This piece joins a drone's arm, a 40 mm carbon tube, to its upright fold hinge. Taking the hinge pin as datum, with a along the arm and n toward the side to which it folds, the tube's axis is at n −24 and its end at a 24; the 8 mm pin runs in two 10 mm bushes with 1 mm flanges between fork cheeks 50.2 mm apart; the open arm meets a flat stop at n −48 and lies in a 48 mm half-round cradle, 26 mm long, centred at a 88. A 12 mm cable loom and, on some arms, an 8 mm hose must pass from the hinge into the tube through a 30 mm bush. The rotor lifts with 250 N at a 640, in spray mist, and 1,600 sockets are needed a year.

Lift puts 250 × 640 / 88 = 1.8 kN on the cradle, and the pin, stop and tube must stay true to one another. So the socket is milled from solid 6061-T6.

The tube is glued into a 40.1 mm bore, 78 mm deep, with a 1 mm lead-in. Outside it is a round sleeve of 47.9 mm, which drops into the cradle. At the cradle the sleeve alone would see 138 N m / 5,490 mm³ = 25 MPa.

Carbon corrodes bare aluminium where spray wets the two in contact, and a gap of 0.05 mm a side doesn't surely keep them apart. So the socket is anodised all over before the tube goes in, and the model's sizes hold over the coat. Epoxy is spread on both bore and tube: it fills the gap all round, beds the tube's end on the web and closes the lead-in at the mouth. The clocking dowels are set in the same epoxy, so that no spray creeps in past them.

Two 4 mm dowel holes, above and below at a 62, clock the tube while the glue sets. A bolt straight through would cross the cable way.

The body is 48 mm high, which leaves room for both bush flanges in the fork. A flat at n −48 meets the stop. The 30 mm hole goes through a 6 mm web behind the tube's end. Four pockets on the fold's side save weight and leave 3 mm over the tube's bore.

The model, in CadQuery:

```python
"""Socket."""

import cadquery as cq

PIN_OFF = 24
TUBE_D = 40
TUBE_START = 24
BUSH_D = 10
KNUCKLE_R = 11
CHEEK_END = 48
SLEEVE_R, SOCKET_BACK, SOCKET_END, SOCKET_WAY = 24, 18, 102, 30
TUBE_DOWEL, TUBE_DOWEL_A = (4, 6), 62  # two dowels clock the bonded tube, and end flush with its bore
TIGHT = 0.02

BACK_N = -PIN_OFF - SLEEVE_R  # the open stop
SLEEVE_START = CHEEK_END - 2
SLEEVE_D, SOCKET_BORE = 2 * SLEEVE_R - 0.1, TUBE_D + 0.1  # all sizes hold over the anodising, which with the epoxy keeps carbon off aluminium
POCKET_N = -1  # floor of the four pockets in the web on the fold's side


def rod(d, start, end):
    """A round bar along the tube's axis."""
    return cq.Workplane("YZ", origin=(start, -PIN_OFF, 0)).circle(d / 2).extrude(end - start)


# knuckle and cheek
socket = (
    cq.Workplane("XY", origin=(0, 0, -SLEEVE_R))
    .moveTo(0, -KNUCKLE_R)
    .lineTo(SOCKET_BACK, -KNUCKLE_R)
    .lineTo(SOCKET_BACK, BACK_N)
    .lineTo(SLEEVE_START, BACK_N)
    .lineTo(SLEEVE_START, 0)
    .lineTo(CHEEK_END - 5, 0)
    .lineTo(16, KNUCKLE_R)
    .lineTo(0, KNUCKLE_R)
    .threePointArc((-KNUCKLE_R, 0), (0, -KNUCKLE_R))
    .close()
    .extrude(2 * SLEEVE_R)
)
for x, y, radius in [
    (SOCKET_BACK, -KNUCKLE_R, 8.5),
    (SOCKET_BACK, BACK_N, 2),
    (CHEEK_END - 5, 0, 10),
    (16, KNUCKLE_R, 20),
]:
    socket = socket.edges(cq.selectors.NearestToPointSelector((x, y, 0))).fillet(radius)

# sleeve, with the tube's bore and its lead-in
socket = (
    socket.union(rod(SLEEVE_D, SLEEVE_START, SOCKET_END))
    .cut(rod(SOCKET_BORE, TUBE_START, SOCKET_END))
    .cut(rod(SOCKET_WAY, SOCKET_BACK - 6, TUBE_START))
    .faces(">X")
    .edges(cq.selectors.RadiusNthSelector(0))
    .chamfer(1)
)

# bush bore, chamfered at both mouths, and dowel holes
socket = (
    socket.copyWorkplane(cq.Workplane("XY", origin=(0, 0, SLEEVE_R)))
    .pushPoints([(0, 0)])
    .hole(BUSH_D)
    .edges(cq.selectors.BoxSelector((-1, -1, -SLEEVE_R - 1), (1, 1, SLEEVE_R + 1)))
    .chamfer(0.5)
    .copyWorkplane(cq.Workplane("XY", origin=(0, 0, SLEEVE_R)))
    .pushPoints([(TUBE_DOWEL_A, -PIN_OFF)])
    .hole(TUBE_DOWEL[0] - TIGHT)
)

# pockets
pockets = (
    cq.Workplane("XZ", origin=(27.5, KNUCKLE_R + 1, 0))
    .rarray(14, 22, 2, 2)
    .rect(11, 18)
    .extrude(KNUCKLE_R + 1 - POCKET_N)
    .edges("|Y")
    .fillet(3.2)
)

result = socket.cut(pockets)
```
